The bridge carries an equipment box on each side of a tilting camera head and keeps both in line with the camera.

Datum: the middle of the upper face of the head's top plate, which is 222 mm wide and 92 mm deep. It has M5 threads at ±85 mm across and ±37 mm fore and aft. Four M5 camera bolts pass down at ±55 and ±26 mm.

The boxes' hangers stand upright, with their inner faces 298 mm apart. The right one spans 58 mm ahead to 75 mm behind, with M5 bolts 39 ahead and 56 behind, 18.5 below datum. The left spans 30 to 118 mm behind, with bolts at 62 and 100 behind, 12.5 below. Each box weighs about 4 kg, centred 60 mm outside its face; allow five times that for knocks.

An 8 mm cable crosses 126 mm behind and needs tying. Outdoors, 200 a year.

Both hangers want an upright face and the top plate a flat one, so a single folded sheet does the job. It is 4 mm 5052, which bends at a 4 mm inside radius without trouble, laser-cut and then powder-coated.

The sheet is 298 mm wide and runs from 60 mm ahead to 135 mm behind, covering both hangers. Its sides turn down to 26 mm below datum, which takes in all four side bolts.

In a knock, one box pulls with 5 × 4 × 9.81 = 196 N, 124 mm outside the screw line. That is 24 N m on 184 mm of sheet between the holes, or 50 MPa, against a yield of about 190.

Two 16 mm tabs bent down at the rear edge have 4 mm holes for cable ties.

The part in FreeCAD (millimetres):

```python
"""Bridge. Heights count from the head's tilt axis, so the brief's datum lies at z = 95; y points backward."""

import math

import FreeCAD as App
import Part
from FreeCAD import Vector

UP = Vector(0, 0, 1)
DOWN = Vector(0, 0, -1)
RIGHT = Vector(1, 0, 0)
LEFT = Vector(-1, 0, 0)
BACK = Vector(0, 1, 0)
SIDES = (-1, 1)
CLEAR = {3: 3.4, 4: 4.5, 5: 5.5, 6: 6.6, 8: 9, 12: 12.2, 16: 16.2, 20: 20.2}
ARM_TOP = 95
TOP_SLOT_Y = 26
BRIDGE_SCREWS = [(x * 85, y * 37) for x in SIDES for y in SIDES]
PLATE_T, BRIDGE_HALF, BRIDGE_Y, BRIDGE_HEM = 4, 149, (-60, 135), 69
BRIDGE_TOP = ARM_TOP + PLATE_T
BRIDGE_TAB_X, BRIDGE_TAB_W, BRIDGE_TAB_Z, TIE_HOLE_D = 84, 16, 73, 4
RIGHT_BOLTS_Y = (-39, 56)
RIGHT_BOLTS_Z = (76.5, 33, -164)
LEFT_BOLTS = [(62, 82.5), (100, 82.5)]
CAMERA_BOLT_X = 55


def on(z, spots, way=UP):
    return [(Vector(x, y, z), way) for x, y in spots]


def drilled(shape, places, d, depth):
    return shape.cut([Part.makeCylinder(d / 2, depth, point, way * -1) for point, way in places])


def block(x, y, z):
    """A box between two values on each axis."""
    return Part.makeBox(x[1] - x[0], y[1] - y[0], z[1] - z[0], Vector(x[0], y[0], z[0]))


def flange(root, outward, way, width, length, t):
    """A flange bent square at a radius of t. root: middle of the bend's start, on the outer skin; length: over the outside."""
    across = outward.cross(way)
    start = root - across * (width / 2)

    def point(u, v):
        return start + outward * u + way * v

    def bend(r):
        k = r * math.sqrt(0.5)
        return Part.Arc(point(0, 2 * t - r), point(k, 2 * t - k), point(r, 2 * t)).toShape()

    leg = Part.makePolygon([point(2 * t, 2 * t), point(2 * t, length), point(t, length), point(t, 2 * t)])
    end = Part.makeLine(point(0, t), point(0, 0))
    section = Part.Face(Part.Wire([bend(2 * t)] + leg.Edges + [bend(t), end]))
    return section.extrude(across * width)


CAMERA_BOLTS = [(x * CAMERA_BOLT_X, y * TOP_SLOT_Y) for x in SIDES for y in SIDES]
BRIDGE_HOLES = (
    on(BRIDGE_TOP, BRIDGE_SCREWS + CAMERA_BOLTS)
    + [(Vector(BRIDGE_HALF, y, RIGHT_BOLTS_Z[0]), RIGHT) for y in RIGHT_BOLTS_Y]
    + [(Vector(-BRIDGE_HALF, y, z), LEFT) for y, z in LEFT_BOLTS]
)

t, (front, back) = PLATE_T, BRIDGE_Y
part = block((2 * t - BRIDGE_HALF, BRIDGE_HALF - 2 * t), BRIDGE_Y, (ARM_TOP, BRIDGE_TOP))
for x in SIDES:
    side = flange(Vector(x * (BRIDGE_HALF - 2 * t), (front + back) / 2, BRIDGE_TOP), Vector(x, 0, 0), DOWN, back - front, BRIDGE_TOP - BRIDGE_HEM, t)
    tab = flange(Vector(x * BRIDGE_TAB_X, back, BRIDGE_TOP), BACK, DOWN, BRIDGE_TAB_W, BRIDGE_TOP - BRIDGE_TAB_Z, t)
    part = part.fuse([side, tab]).removeSplitter()
    part = drilled(part, [(Vector(x * BRIDGE_TAB_X, back + 2 * t, BRIDGE_TAB_Z + 8), BACK)], TIE_HOLE_D, t)  # for a cable tie
part = drilled(part, BRIDGE_HOLES, CLEAR[5], t)

result = part
Part.show(result)
```
